- Joins two parallel beams of a robot's tray gripper and carries the pivots of one jaw.
- The beams are 30 mm wide and 60 mm high, with 480 mm between their inner faces. Two M8 screws come through each beam, 21 mm apart in height, about the rail's middle, and enter it by 14 mm.
- Two pivot blocks, 30 mm wide, sit on the outer face, 212 mm to each side of the middle. Each has two M8 screws, 42 mm apart in height, that enter by 21 mm.
- Each block pulls outward with 1,390 N when the jaw grips, and carries 250 N of tray.
- It flies with the load, so weight matters.
- Spray; 4,000 a year.

The pivot blocks sit close to the ends, so the rail hardly bends. A pull of 1,390 N, 28 mm from the beam, gives 39 N m. On a section 30 mm deep and 60 mm high that is about 4 MPa. Plain 6061-T6 bar is therefore ample, and light.

I use the beams' own section, 30 x 60 mm, so that the frame is flush above and below. The bar is sawn to 480 mm; all the remaining work is tapping.

Each end has two M8 threads 17 mm deep. The outer face has two pairs, 23 mm deep, which stay blind in the 30 mm thickness. The end holes stop about 2 mm short of the side holes along the bar, and lie at other heights, so they never meet. Anodising protects it from the spray.

CAD program (build123d, mm):

```python
"""Gripper rail."""

from collections import namedtuple
from build123d import *

DRILL_POINT = 0.3  # of the diameter
PITCH = {3: 0.5, 4: 0.7, 5: 0.8, 6: 1, 8: 1.25, 10: 1.5, 12: 1.75, 16: 2, 20: 2.5, 33: 2}
CORE = {3: 2.5, 4: 3.3, 5: 4.2, 6: 5, 8: 6.8, 10: 8.5, 12: 10.2, 16: 14, 20: 17.5, 33: 31}
Hole = namedtuple("Hole", "place d depth tap thread flat ream above", defaults=(0, 0, False, False, 0))


def frame(x_dir, z_dir):
    return lambda x=0, y=0, z=0: Plane((x, y, z), x_dir, z_dir).location


left = frame((1, 0, 0), (0, 1, 0))
fore, aft = frame((0, 1, 0), (1, 0, 0)), frame((0, 1, 0), (-1, 0, 0))


def tapped(places, m, thread, above=0):
    return [Hole(p, CORE[m], thread + 2 * PITCH[m], m, thread, above=above) for p in places]


BAR = (30, 60)
BEAM_X = 255
SIDE_RAIL_L = 2 * BEAM_X - BAR[0]
BAR_HOLES = (-21, 21)
BLOCK_X = 212


def polygon(points, radius=0):
    with BuildSketch() as sketch:
        anticlockwise = sum(a[0] * b[1] - b[0] * a[1] for a, b in zip(points, [*points[1:], points[0]])) > 0
        Polygon(*points[:: 1 if anticlockwise else -1], align=None)
        if radius:
            fillet(sketch.vertices(), radius)
    return sketch.sketch.face()


def drill(holes):
    def tool(h):
        r = h.d / 2
        top = [(h.tap / 2, h.above), (h.tap / 2, -h.thread), (r, -h.thread)] if h.tap else [(r, h.above)]
        return h.place * Solid.revolve(Plane.XZ * polygon([(0, h.above), *top, (r, -h.depth), (0, -h.depth - (0 if h.flat else DRILL_POINT * h.d))]), 360, Axis.Z)

    for flat in (True, False):
        if tools := [tool(h) for h in holes if h.flat == flat]:
            add(tools, mode=Mode.SUBTRACT)


SIDE_RAIL_DRILLING = [
    *tapped([face(way * SIDE_RAIL_L / 2, 0, z / 2) for face, way in ((fore, 1), (aft, -1)) for z in BAR_HOLES], 8, 17),
    *tapped([left(side * BLOCK_X, BAR[0] / 2, z) for side in (1, -1) for z in BAR_HOLES], 8, 23),
]
SIDE_RAIL_SIZE = (SIDE_RAIL_L, *BAR)
size = SIDE_RAIL_SIZE
holes = SIDE_RAIL_DRILLING

with BuildPart() as bar:
    Box(*size)
    drill(holes)

result = bar.part
```
